A long electric actuator runs beneath a telescopic boom, pinned at both ends, and pushes with 10 kN. Near the boom's mouth its body needs steadying from below and from both sides, so that it neither shakes on rough floors nor bows under thrust. The body there is a 43 mm square tube with 10 mm corner radii, its axis 35 mm below the boom's flat underside. The boom is 100 mm wide with a 5 mm wall, and can be reached only from outside; an inner boom slides in it, 5 mm clear of the wall. Allow 200 N sideways, 2 % of the thrust. The part must come off with hand tools to free the actuator; 150 a year are needed.

I make it a U-shaped block that hangs from the boom and cradles the tube. It is laser-cut from 20 mm S235 plate. Through that thickness the cut can stray by half a millimetre, too much for a close slot, so the slot is cut 1 mm small all round and milled to size, its depth measured from the arms' ends. Then only two holes are drilled.

The slot is 43.4 mm wide and its floor lies 21.7 mm below the axis. That leaves 0.2 mm a side: close enough to steady the tube, loose enough not to fight the two end pins. The inner corners copy the tube's 10 mm radius. Under the tube 6.8 mm of steel remains.

The arms are 15.3 mm wide, to hold a 5.5 mm hole along their full 63.5 mm height, 29 mm either side of the axis. Two M5 × 70 screws pass up through them into threads in the boom's wall, so everything is reached from below. Their tips stand 1.5 mm inside the wall, clear of the inner boom. The 200 N is small for either screws or arms.

The part in build123d (millimetres):

```python
"""Saddle. The origin lies on the tube's axis, y points up to the boom's underside at y = 35, and z runs along the boom.
BOOM_Z and the second figure of REACH_EYE are the heights of the boom's middle and the tube's axis above the boom's pivot."""

from math import acos, sin, tan
from build123d import *

CLEAR = {3: 3.4, 4: 4.5, 5: 5.5, 6: 6.6, 8: 9, 10: 11, 12: 13}
DRIVE_TUBE = 43
BOOM = 100
BOOM_Z = 155
REACH_EYE = (-135, 70)
SADDLE_T = 20
SADDLE_SCREW = 29
Y = Vector(0, 1, 0)
SIDES = (-1, 1)


def outline(*corners):
    """A face from corners (x, y) or (x, y, radius)."""
    edges, ends = [], []
    for before, corner, after in zip(corners[-1:] + corners[:-1], corners, corners[1:] + corners[:1]):
        p = Vector(corner[:2])
        if len(corner) < 3:
            ends.append((p, None, p))
            continue
        a, b = (Vector(before[:2]) - p).normalized(), (Vector(after[:2]) - p).normalized()
        half = acos(a.dot(b)) / 2
        leg = corner[2] / tan(half)
        ends.append((p + a * leg, p + (a + b).normalized() * corner[2] * (1 / sin(half) - 1), p + b * leg))
    for (start, middle, end), following in zip(ends, ends[1:] + ends[:1]):
        if middle is not None:
            edges.append(Edge.make_three_point_arc(start, middle, end))
        if (following[0] - end).length > 1e-4:
            edges.append(Edge.make_line(end, following[0]))
    face = Face(Wire(edges))
    return face if face.normal_at().Z > 0 else -face


def round_on(point, way, d, length, mode=Mode.ADD):
    add(Solid.make_cylinder(d / 2, length, Plane(Vector(point), z_dir=Vector(way))), mode=mode)


def drill(point, way, d, depth):
    round_on(point, way, d, depth, Mode.SUBTRACT)


SADDLE_LOW = DRIVE_TUBE / 2 + 7

top, half, wide = BOOM_Z - BOOM / 2 - REACH_EYE[1], DRIVE_TUBE / 2 + 0.2, SADDLE_SCREW + 8
with BuildPart() as part:
    extrude(outline((-wide, top), (-wide, -SADDLE_LOW, 2), (wide, -SADDLE_LOW, 2), (wide, top), (half, top), (half, -half, 10), (-half, -half, 10), (-half, top)), SADDLE_T)
    for s in SIDES:
        drill((s * SADDLE_SCREW, -SADDLE_LOW, SADDLE_T / 2), Y, CLEAR[5], top + SADDLE_LOW)

result = part.part
```
